A plate is needed for each end of a magnet rotor. It keeps the magnets from creeping out and gives us metal to remove when we balance.

The core's end face is 104.4 mm across, and its flat magnets reach from a radius of 43 mm to 50.6 mm at their corners. The shaft is 50 mm, with two opposite keys, 14 mm wide, their tops at a radius of 28.5. The keys have round ends and run 2.5 mm past the core at each end. On the outer side the plate is held by a shaft collar of 56 mm at one end and by a ring of 68 mm at the other. The rotor weighs 10.3 kg and turns at up to 2,200 rpm; it must reach grade G2.5. It is pushed through a 106 mm stator bore during assembly. The plate must not lead flux from pole to pole. 20,000 a year.

Steel would short the magnets at the core's ends, so the plate is aluminium, 5052-H32, pierced and blanked in one stroke.

At 102 mm it covers the magnets fully and stays inside the core's outline when the rotor goes through the stator. The bore is 50.2 and slips over the shaft. Two keyways, 14.1 wide, pass over the keys and take their ends, but they don't hold the plate still. The round ends are at most 10.7 wide inside the plate, which leaves 1.7 mm on each side and lets it turn about 3.5° either way. So the 0.1 mm gap round the shaft must be filled with retaining compound, cured before balancing; then a balance correction stays where it was made.

G2.5 at 2,200 rpm allows 10,300 g × 0.0109 mm = 112 g mm. The plate is 4.76 thick. An 8 mm flat-bottomed hole drilled 4 deep at a radius of 45 removes 0.54 g, or 24 g mm, without touching the core. Outside the 68 mm ring there is a free band 17 mm wide for such holes.

The model, in build123d:

```python
"""Balance plate."""

from build123d import *

CORE_KEYS = (0, 180)  # two keys, opposite for balance
PLATE_D, PLATE_T, PLATE_PLAY = 102, 4.76, 0.2  # balance plates
KEY_PLAY = 0.1
CORE_KEY = (14, 9, 110, 5.5)
SEAT_D = 50


def polygon(points, plane=Plane.XY):
    """A closed outline; a third number rounds that corner."""
    with BuildSketch(plane) as outline:
        with BuildLine():
            Polyline(*[p[:2] for p in points], close=True)
        make_face()
        for p in points:
            if len(p) > 2:
                fillet(outline.vertices().sort_by_distance((p[0], p[1], 0))[0], p[2])
    return outline.sketch


def keyway(key, d):
    """The cross-section of a hub's keyway on a seat d across, pointing along y."""
    width, height, _, depth = key
    half, top = (width + KEY_PLAY) / 2, d / 2 - depth + height + 0.3
    return polygon([(-half, 0), (half, 0), (half, top, 0.4), (-half, top, 0.4)])


with BuildPart() as plate:
    with BuildSketch():
        Circle(PLATE_D / 2)
        Circle((SEAT_D + PLATE_PLAY) / 2, mode=Mode.SUBTRACT)
        with PolarLocations(0, len(CORE_KEYS)):
            add(keyway(CORE_KEY, SEAT_D), mode=Mode.SUBTRACT)
    extrude(amount=PLATE_T)

result = plate.part
```
